Please design the rear housing of a toy drive motor, 100,000 a year. It holds the motor and pins the unit to a brick model. Datum: motor axis, rear end z = 0.

- Brick pins enter from y = ±11.8 at x = ±8, z = 3.8. They need 4.9 mm holes with 6.2 × 0.8 counterbores, and room for their lip 7 mm in.
- Motor: 20.1 round, flats 15.1 apart in y, rear face at z = 10.9, boss 10 × 2.3, and a 2 mm shaft that must run free.
- Cable relief: 3 mm collar at y = 8.3. Its 1.9 mm flange lies against the motor's rear face and is pulled rearward with 70 N.
- Front housing: radius 15.6, meets you at z = 32.4. It has rebates in both flats, |x| up to 8.1, as far as z = 37.1. Its screw bosses, 3.9 across at x = ±12.2, end at z = 28 and take 2 × 25 mm screws.

Stay within 32 × 24 mm. Dry use, with drops.

The pull on the cable decides the floor. It lies right under the relief's flange, 1.4 mm thick from z = 7.6 to 9, so the flange is trapped. If the unit is held by its front housing, the 70 N goes on into two screws. It pulls 8.3 mm to one side of them, so the housings pivot on the far edge of their seam, at y = -11.3, and the screws take 70 × 19.6 / 11.3 = 121 N, 61 N each.

I mould it in ABS, which is tough in a drop. Slides form both flanks with their pin holes. Inside each lug a 6.2 mm room, open to the rear, lets the pin's lip spring out.

Four ribs, 12 mm high, leave 0.05 mm at their feet to the motor's flats and stop it turning. The walls of the screw channels centre its round sides with about 0.1 mm of play at their feet. Three pads end 0.1 mm short of its rear face. A pocket takes the boss, and a 3 mm hole clears the shaft.

Two tongues, 1.4 mm thick, rise to z = 37 in the front housing's rebates and keep the halves in line.

The part in CadQuery (millimetres):

```python
"""Motor body."""

import math
import cadquery as cq

PITCH = 8
PIN_HOLE_D, PIN_COLLAR_D, PIN_COLLAR_DEEP = 4.9, 6.2, 0.8
LUG_R = 3.8
HALF = PITCH + LUG_R
DRAFT = 0.6
WALL = 1.4
RIB = 1.2
PLAY = 0.1  # a side, in running fits and registers
CLEAR_D = 2.4
CAN_D = 20.1
CAN_FLATS = 15.1
CAN_REAR_D = 10
CAN_BOSS_REAR = 2.3
CAN_PLAY = 0.05  # a side, between the motor's flats and the ribs that hold it
SHAFT_ROOM_D = 3  # in the floor, so that the shaft's rear end runs free
REAR_HOLE_Z = LUG_R
LUG_IN = 4  # inner end of a cross pin hole
CAN_RIB_X, CAN_RIB_H, CAN_GAP = 5, 12, 1.9  # the gap is that between the floor and the can's end
LEAD_Y = 8.3
RELIEF_D = 3
BULGE_R = 15.6
FACET_Y = 11.3
DRIVE_FLOOR_Z = 7.6
DRIVE_SEAM_Z = 32.4
TONGUE_Z = 37
SEAM_GROOVE, SEAM_GROOVE_Y = 0.4, 5
PANEL_W, PANEL_H, PANEL_Z, PANEL_DEEP = 9.5, 10.7, 19.4, 0.25
DRIVE_SCREW_X, DRIVE_BOSS_Z = 12.2, 28
SIDES = (-1, 1)


def level(z):
    """A horizontal workplane at height z."""
    return cq.Workplane("XY", origin=(0, 0, z))


def along_x(points, half_length):
    """Extrudes a polygon drawn in y and z, centred on x = 0."""
    return cq.Workplane("YZ", origin=(-half_length, 0, 0)).polyline(points).close().extrude(2 * half_length)


def turned(profile):
    """Revolves (radius, z) points about the z axis; the ends close on the axis."""
    points = [(0, profile[0][1]), *profile, (0, profile[-1][1])]
    return cq.Workplane("XZ").polyline(points).close().revolve(360, (0, 0, 0), (0, 1, 0))


def taper(length):
    """What the draft takes off a side."""
    return length * math.tan(math.radians(DRAFT))


floor = DRIVE_FLOOR_Z + WALL
height = DRIVE_SEAM_Z - DRIVE_FLOOR_Z

part = (
    turned([(BULGE_R - taper(height), DRIVE_FLOOR_Z), (BULGE_R, DRIVE_SEAM_Z)])
    .intersect(level(DRIVE_FLOOR_Z).rect(40, 2 * FACET_Y).extrude(height))
    .union(level(DRIVE_FLOOR_Z).rect(2 * PITCH, 2 * HALF).extrude(height))
)
for side in SIDES:
    tongue = (
        level(DRIVE_SEAM_Z)
        .center(0, side * (HALF - WALL / 2))
        .rect(2 * PITCH, WALL)
        .extrude(TONGUE_Z - DRIVE_SEAM_Z, taper=1)
    )
    skirt = along_x(
        [
            (side * HALF, 0),
            (side * HALF, DRIVE_FLOOR_Z),
            (side * (HALF - WALL - 0.35), DRIVE_FLOOR_Z),
            (side * (HALF - WALL - 0.2), 0),
        ],
        PITCH,
    )
    part = part.union(tongue).union(skirt)

# rear lugs
web = [
    (PITCH - LUG_R + 0.02, REAR_HOLE_Z - 0.3),
    (PITCH + 3, REAR_HOLE_Z),
    (PITCH + 3, DRIVE_FLOOR_Z),
    (PITCH - LUG_R - 0.3, DRIVE_FLOOR_Z),
]
lug_profile = cq.Sketch().polygon(web + web[:1]).push([(PITCH, REAR_HOLE_Z)]).circle(LUG_R).clean()
lugs = (
    cq.Workplane("XZ", origin=(0, LUG_IN, 0))
    .placeSketch(lug_profile)
    .extrude(LUG_IN - HALF)
    .mirror("YZ", union=True)
    .mirror("XZ", union=True)
)
part = part.union(lugs)

# draft on the inner faces of the lugs
gap = LUG_IN + taper(DRIVE_FLOOR_Z)
part = part.cut(along_x([(-gap, 0), (gap, 0), (LUG_IN, DRIVE_FLOOR_Z), (-LUG_IN, DRIVE_FLOOR_Z)], 20))

# cavity
lean = taper(DRIVE_SEAM_Z - floor)
inner_r, inner_y = BULGE_R - WALL, HALF - WALL
cavity = turned([(inner_r - lean, floor), (inner_r, DRIVE_SEAM_Z)]).intersect(
    along_x(
        [
            (-inner_y + lean, floor),
            (inner_y - lean, floor),
            (inner_y, DRIVE_SEAM_Z),
            (-inner_y, DRIVE_SEAM_Z),
        ],
        20,
    )
)
part = part.cut(cavity)

# brick pin holes with their counterbores
mouth = PIN_HOLE_D / 2 + 0.02
collar_y = HALF - PIN_COLLAR_DEEP
pin_hole = (
    cq.Workplane("XY", origin=(PITCH, 0, REAR_HOLE_Z))
    .polyline(
        [
            (0, HALF),
            (PIN_COLLAR_D / 2 + 0.02, HALF),
            (PIN_COLLAR_D / 2, collar_y),
            (mouth, collar_y),
            (mouth - taper(collar_y - LUG_IN), LUG_IN),
            (0, LUG_IN),
        ]
    )
    .close()
    .revolve(360, (0, 0, 0), (0, 1, 0))
)

# the inner counterbore of a lug, open toward the rear
r, y = PIN_COLLAR_D / 2, LUG_IN + PIN_COLLAR_DEEP
lip_room = (
    cq.Workplane("XZ", origin=(PITCH, LUG_IN - 1, REAR_HOLE_Z))
    .moveTo(-r, 0)
    .threePointArc((0, r), (r, 0))
    .lineTo(r + 0.06, -LUG_R)
    .lineTo(-r - 0.06, -LUG_R)
    .close()
    .extrude(-(PIN_COLLAR_DEEP + 2))
    .intersect(along_x([(0, 0), (y + taper(2 * LUG_R), 0), (y, 2 * LUG_R), (0, 2 * LUG_R)], 20))
)
part = part.cut(pin_hole.union(lip_room).mirror("YZ", union=True).mirror("XZ", union=True))

# panels on the flanks
for side in SIDES:
    panels = (
        cq.Workplane("XZ", origin=(0, side * HALF, 0))
        .moveTo(0, PANEL_Z)
        .rect(PANEL_W, PANEL_H)
        .moveTo(0, (DRIVE_FLOOR_Z - 0.5) / 2)
        .rect(2 * 4.2, DRIVE_FLOOR_Z - 0.5)
        .extrude(side * PANEL_DEEP)
    )
    part = part.cut(panels)

# screw channel, which also centres the can
x0, x1 = CAN_D / 2 + CAN_PLAY, BULGE_R - WALL + 0.3
channels = (
    level(floor)
    .rarray(x0 + x1, CLEAR_D + 1.35, 2, 2)
    .rect(x1 - x0, 1.35)
    .extrude(DRIVE_BOSS_Z - PLAY - floor, taper=DRAFT)
)
screw_holes = (
    level(DRIVE_FLOOR_Z)
    .pushPoints([(-DRIVE_SCREW_X, 0), (DRIVE_SCREW_X, 0)])
    .circle((CLEAR_D - PLAY) / 2)
    .extrude(WALL)
)
part = part.union(channels).cut(screw_holes)

# opens the seam on the bulges
groove = (
    level(DRIVE_SEAM_Z - SEAM_GROOVE)
    .rarray(1, SEAM_GROOVE_Y + HALF, 1, 2)
    .rect(40, HALF - SEAM_GROOVE_Y)
    .extrude(SEAM_GROOVE)
    .cut(level(DRIVE_SEAM_Z - SEAM_GROOVE).circle(BULGE_R - SEAM_GROOVE).extrude(SEAM_GROOVE))
)
part = part.cut(groove)

# ribs on the can's flats
flat, top, pocket_r = CAN_FLATS / 2 + CAN_PLAY, floor + CAN_RIB_H, CAN_REAR_D / 2 + 0.2
reach = HALF - WALL / 2
ribs = (
    level(floor)
    .rarray(2 * CAN_RIB_X, flat + reach, 2, 2)
    .rect(WALL, reach - flat)
    .extrude(CAN_RIB_H, taper=DRAFT)
    .cut(along_x([(-flat, top - 2), (flat, top - 2), (flat + 0.7, top), (-flat - 0.7, top)], CAN_D))
)
part = part.union(ribs)

# pads under the can's end
pads = level(floor).polarArray(pocket_r + 1.4, 180, 180, 3).rect(2, RIB).extrude(CAN_GAP - PLAY)
part = part.union(pads)

# a pocket for the can's rear boss, and the holes for the shaft's end and the lead
pocket = level(floor).circle(pocket_r).extrude(CAN_GAP - CAN_BOSS_REAR - CAN_PLAY)
shaft_room = level(floor - 2 * WALL).circle(SHAFT_ROOM_D / 2).extrude(2 * WALL)
relief_r = (RELIEF_D + PLAY) / 2
relief = turned([(relief_r + 0.2, floor), (relief_r, floor - 0.2), (relief_r, DRIVE_FLOOR_Z)]).translate((0, LEAD_Y, 0))
part = part.cut(pocket).cut(shaft_room).cut(relief)

result = part
```
